Small bracket, 1,200 a year. Four of them, a quarter turn apart, hold a light steel collar on the pins of a robot's deck. The collar is pulled off upward by hand and pushed back on, and that pull is the only load.

From the collar's axis: the pin, 6 mm in diameter, stands at radius 177. It is gripped by a standard rubber grommet made for a 10 mm hole in 3 mm sheet; its flanges are up to 14 across. The collar's wall is 1.5 mm steel with its inner face at radius 193.5, and the bracket stays fixed to it for good. Further in, the deck has an opening that begins at radius 154; don't reach over it. The bracket's underside is level with the wall's lower edge.

The grommet settles the gauge: it grips 3 mm, so the lug is 3 mm S235 with a 10 mm hole at radius 177. It is a flat laser-cut piece, tumbled, then welded to the collar's wall and coated with it.

The outer edge is cut to the wall's 193.5 radius, so it lies against it along its whole length and the weld has no gap to fill. The lug is 24 wide, which leaves 5 mm of steel on either side of the grommet's flange.

It reaches in to radius 165.5. The flange is then supported all round, with 4.5 mm beyond it, and the lug still stops 11.5 mm short of the deck's opening. Between flange and wall 9.5 mm stay free for the weld.

The model, in CadQuery:

```python
"""Collar lug."""

import math

import cadquery as cq

SKIN = 1.5
COLLAR_D = 390
COLLAR_LUG = (28, 24)
COLLAR_LUG_T = 3
COLLAR_LUG_HOLE = 10
COLLAR_PIN_R = 177

outer_r = COLLAR_D / 2 - SKIN
inner_x = outer_r - COLLAR_LUG[0]
half_w = COLLAR_LUG[1] / 2
corner_x = math.sqrt(outer_r**2 - half_w**2)

result = (
    cq.Workplane("XY")
    .moveTo(inner_x, -half_w)
    .lineTo(corner_x, -half_w)
    .threePointArc((outer_r, 0), (corner_x, half_w))  # its outer edge follows the collar's wall
    .lineTo(inner_x, half_w)
    .close()
    .moveTo(COLLAR_PIN_R, 0)
    .circle(COLLAR_LUG_HOLE / 2)
    .extrude(COLLAR_LUG_T)
)
```
